- Half of a safety clutch in a hammer drill: it turns with a shaft, is driven by balls in a gear, and lets them slip when the bit jams.
- Must pass 10 N m and slip before 22 N m.
- Datum: the gear's underside, on the shaft axis.
- Balls: six of 6 mm on a 17 mm radius, held in the gear, standing 0.8 mm out of it.
- Shaft: 12 mm round with two flats 9 mm apart. The plate must slide on it as the balls ride out.
- Disc springs below: 28 mm outside, pressing upward with about 950 N at their outer edge.
- Room: a pocket of 47 mm diameter.
- Runs in grease.
- 20,000 needed yearly.

The torque limit comes from the angle at which the balls bear. In 3 mm holes, 6 mm balls touch the rims 30° off the axis, so without friction the plate slips at 950 × tan 30° × 0.017 = 9.3 N m. Friction at the balls and on the shaft's flats raises that to an estimated 12 to 17 N m, and 20 at worst. It needs a test.

A ball sinks 0.4 mm into its hole, so the plate rests 0.4 mm below the gear and has to drop another 0.4 mm to let go.

The plate is 44 mm across and 4 mm thick, which leaves 3.5 mm of metal outside the holes. Its centre hole has 0.15 mm of play on the round and across the flats, so it slides without finishing after hardening.

Every hole runs straight through, so it is pressed from steel powder, sintered and hardened to 55 HRC. Only the ball face is ground.

CAD program (CadQuery, mm):

```python
"""Clutch plate. Z = 0 is its ball face, which rests 0.4 mm below the gear's underside."""

import cadquery as cq

BALL_R = 17
BALLS = 6
BALL_SEAT_D = 3
PLATE_T = 4
SHAFT_FLATS = 9
PLATE_PLAY = 0.15  # on the round and across the flats, so that the plate slides as sintered and hardened
PLATE_D = 44

plate_hole = (
    cq.Workplane("XY")
    .circle((12 + PLATE_PLAY) / 2)
    .extrude(-PLATE_T)
    .intersect(cq.Workplane("XY").rect(14, SHAFT_FLATS + PLATE_PLAY).extrude(-PLATE_T))
)

ball_seats = (
    cq.Workplane("XY")
    .polarArray(BALL_R, 0, 360, BALLS)
    .circle(BALL_SEAT_D / 2)
    .extrude(-PLATE_T)
)

plate = (
    cq.Workplane("XY")
    .circle(PLATE_D / 2)
    .extrude(-PLATE_T)
    .cut(plate_hole)
    .cut(ball_seats)
)

result = plate
```
